Four equal small gears are wanted in each pool cleaner, two driving and two driven, which makes 160,000 a year. Each has 12 teeth and meshes with a plastic internal ring of 54 teeth, module 2, 20 degrees, profile shift 0.3, on 42 mm centres. It sits on a hexagon with a 4 mm screw in its end: the driving ones are 11.0 mm across flats all along, the driven ones taper from 11.2 mm at the foot to 10.9 mm at the end. Measured from the hexagon's end, a fixed bearing stops 12.5 mm inboard and the ring wheel's web stands 10.3 mm outboard; the screw's head, up to 3.3 mm high, must fit there too. The gear turns at 110 rpm in gritty water and carries 1.2 N m.

At 12 teeth a standard 20-degree gear would be undercut. A profile shift of 0.3 just avoids that, and matches the ring. The tips are 29.2 mm across, the roots 20.2 mm.

Acetal is stiff, wears little in water and can be moulded ready to use. The tooth force is 1.2 N m / 12 mm = 100 N. Over a face 14 mm wide, with a form factor of about 0.3, a tooth sees 100 / (14 × 2 × 0.3) = 12 MPa. Sharp inside corners at the tooth roots could double or triple this stress, and acetal is sensitive to notches. The roots therefore have a radius of 0.5 mm, which keeps the rise to about one and a half times, or 18 MPa. The ring's teeth stay 0.8 mm from the root circle and the radius reaches 0.5 mm up from it, so they clear it by 0.3 mm.

The hexagon spreads the torque over six flats and leaves 3.5 mm of material between its corners and the tooth roots. Its socket is 11 mm deep and narrows from about 11.3 to 11.1 mm, so it slides on easily and sits close at the end. A 3 mm floor with a 4.5 mm hole is clamped by the screw against the hexagon's end. The teeth lie in the cavity, the socket on the core.

CAD program (build123d, mm):

```python
"""Pinion."""

import functools
import math
from build123d import *

def tan(degrees):
    return math.tan(math.radians(degrees))


def polar(r, degrees, x=0, y=0):
    return x + r * math.cos(math.radians(degrees)), y + r * math.sin(math.radians(degrees))


DRAFT = 1
RIB_DRAFT = 0.6
CLEAR = 4.5
WHEEL_IN = 164.5
MODULE = 2
PINION_TEETH = 12
SHIFT = 0.3
PINION_ADDENDUM = 1
TOOTH_ROOT = 0.5  # the radius at the foot of the teeth: acetal is sensitive to notches
GEAR_IN = 165
GEAR_OUT = 179
BEARING_OUT = 163.5
HEX = 11
HEX_END = 176


def rounded(corners, z=0, grow=0):
    """Corners (x, y[, radius]) moved outward by grow, at height z: for each, a point, or an arc's start, middle, end and centre."""
    points = [Vector(c[0], c[1], z) for c in corners]
    turn = math.copysign(1, sum(a.X * b.Y - a.Y * b.X for a, b in zip(points, points[1:] + points[:1])))
    marks = []
    for k, (p, corner) in enumerate(zip(points, corners)):
        u, v = (p - points[k - 1]).normalized(), (points[(k + 1) % len(points)] - p).normalized()
        m, n = (Vector(w.Y, -w.X) * turn for w in (u, v))
        mitre, convex = (m + n) / (1 + m.dot(n)), math.copysign(1, u.cross(v).Z * turn)
        p = p + mitre * grow
        if len(corner) < 3 or not corner[2]:
            marks.append([p])
            continue
        r = max(corner[2] + convex * grow, 0.3) * convex
        centre = p - mitre * r
        marks.append([centre + m * r, centre + mitre.normalized() * r, centre + n * r, centre])
    return marks


def outline(corners, z=0, grow=0, move=lambda p: p):
    marks = [[move(p) for p in mark[:3]] for mark in rounded(corners, z, grow)]
    edges = []
    for a, b in zip(marks, marks[1:] + marks[:1]):
        edges += [Edge.make_three_point_arc(*a)] if len(a) > 1 else []
        edges.append(Edge.make_line(a[-1], b[0]))
    return Wire(edges)


def between(low, z0, high, z1, grow0=0, grow1=0, at=Plane.XY):
    """The solid between two outlines with like corners: planes, cones and ruled faces."""
    lows, highs = rounded(low, z0, grow0), rounded(high, z1, grow1)
    faces = [Face(outline(low, z0, grow0)), Face(outline(high, z1, grow1))]
    for a, b, c, d in zip(lows, highs, lows[1:] + lows[:1], highs[1:] + highs[:1]):
        if len(a) > 1 and math.hypot(a[3].X - b[3].X, a[3].Y - b[3].Y) < 1e-7:
            u, v = a[0] - a[3], a[1] - a[3]
            faces.append(Face.revolve(Edge.make_line(a[0], b[0]), 2 * u.get_angle(v), Axis(a[3], (0, 0, u.cross(v).Z))))
        elif len(a) > 1:
            faces.append(Face.make_surface_from_curves(*(Edge.make_three_point_arc(*m[:3]) for m in (a, b))))
        p, q, r, s = a[:3][-1], c[0], d[0], b[:3][-1]
        flat = abs((q - p).normalized().cross((r - s).normalized()).Z) < 1e-9
        faces.append(Face(Wire.make_polygon([p, q, r, s])) if flat else Face.make_surface_from_curves(Edge.make_line(p, q), Edge.make_line(s, r)))
    return Solid(Shell(faces)).transform_shape(at.reverse_transform)


def prism(corners, z0, z1, draft=DRAFT, grow=0, at=Plane.XY):
    """An outline raised from z0 to z1; it shrinks on the way by its draft."""
    return between(corners, z0, corners, z1, grow, grow - abs(z1 - z0) * tan(draft), at)


def turned(profile, x=0, y=0, at=Plane.XY, angle=360, start=0):
    """A profile of (radius, z[, corner radius]) revolved about the upright through x, y."""
    face = Face(outline(profile)).rotate(Axis.X, 90).rotate(Axis.Z, start)
    return Solid.revolve(face, angle, Axis.Z).transform_shape(Plane(at.location * Pos(x, y)).reverse_transform)


def peg(x, y, z0, z1, d, draft=RIB_DRAFT, at=Plane.XY):
    """A round boss or hole from z0, where it is d across, to z1."""
    return turned([(0, z0), (d / 2, z0), (d / 2 - abs(z1 - z0) * tan(draft), z1), (0, z1)], x, y, at)


def hexagon(flats):
    return [polar(flats / math.sqrt(3), 60 * k) for k in range(6)]


def gear_outline(teeth, tip, root, thicker, z):
    """Involute teeth of 20 degrees between two radii, the first along x, with rounded roots; thicker is added to each at the pitch circle."""
    pitch = MODULE * teeth / 2
    base = pitch * math.cos(math.radians(20))
    involute = lambda r: math.tan(a := math.acos(min(base / r, 1))) - a
    half = lambda r: math.degrees((MODULE * (math.pi / 2 + 2 * SHIFT * tan(20)) + thicker) / (2 * pitch) + involute(pitch) - involute(r))
    turn = math.degrees(math.asin(TOOTH_ROOT / (root + TOOTH_ROOT)))  # from the flank to where the root's radius meets the root circle
    foot = (root + TOOTH_ROOT) * math.cos(math.radians(turn))  # where it meets the flank, which is radial there
    x, y = polar(TOOTH_ROOT, turn / 2 - 135, foot, TOOTH_ROOT)
    bend = [(foot, 0), (math.hypot(x, y), math.degrees(math.atan2(y, x))), (root, turn)]  # radius, and angle past the flank
    radii = [foot + (tip - foot) * k / 8 for k in range(9)]
    edges = []
    for k in range(teeth):
        spot = lambda r, way, more=0, past=0: Vector(*polar(r, 360 * (k + more) / teeth + way * (half(r) + past)), z)
        edges += [Edge.make_spline([spot(r, -1) for r in radii], parameters=range(9)), Edge.make_three_point_arc(spot(tip, -1), spot(tip, 0), spot(tip, 1)),
                  Edge.make_spline([spot(r, 1) for r in radii[::-1]], parameters=range(9)),
                  Edge.make_three_point_arc(*(spot(r, 1, 0, past) for r, past in bend)),
                  Edge.make_three_point_arc(spot(root, 1, 0, turn), spot(root, 0, 0.5), spot(root, -1, 1, turn)),
                  Edge.make_three_point_arc(*(spot(r, -1, 1, past) for r, past in bend[::-1]))]
    return Wire(edges)


def gear(teeth, tip, root, thicker, z0, z1):
    """Teeth from z0, where they are largest, to z1, with draft."""
    less = abs(z1 - z0) * tan(RIB_DRAFT)
    return Solid.make_loft([gear_outline(teeth, tip, root, thicker, z0), gear_outline(teeth, tip - less, root - less, thicker - 2.4 * less, z1)], ruled=True)


def hex_socket(floor):
    """For the hexagon, with a lead-in at its mouth and the screw's hole through its floor."""
    return [prism(hexagon(HEX + 0.35), BEARING_OUT - 1, floor, RIB_DRAFT), peg(0, 0, WHEEL_IN - 0.5, WHEEL_IN + 1.1, HEX + 3, 45),
            peg(0, 0, floor - 1, floor + 4, CLEAR, 0)]


@functools.cache
def make_pinion():
    """z points outboard, and the hexagon's end lies at z = 176. The same moulding serves as driving and as driven gear."""
    pitch = MODULE * PINION_TEETH / 2
    with BuildPart() as pinion:
        add(gear(PINION_TEETH, pitch + MODULE * (PINION_ADDENDUM + SHIFT), pitch - MODULE * (1.25 - SHIFT), 0, GEAR_IN, GEAR_OUT))
        add(hex_socket(HEX_END), mode=Mode.SUBTRACT)
    return pinion.part


result = make_pinion()
```
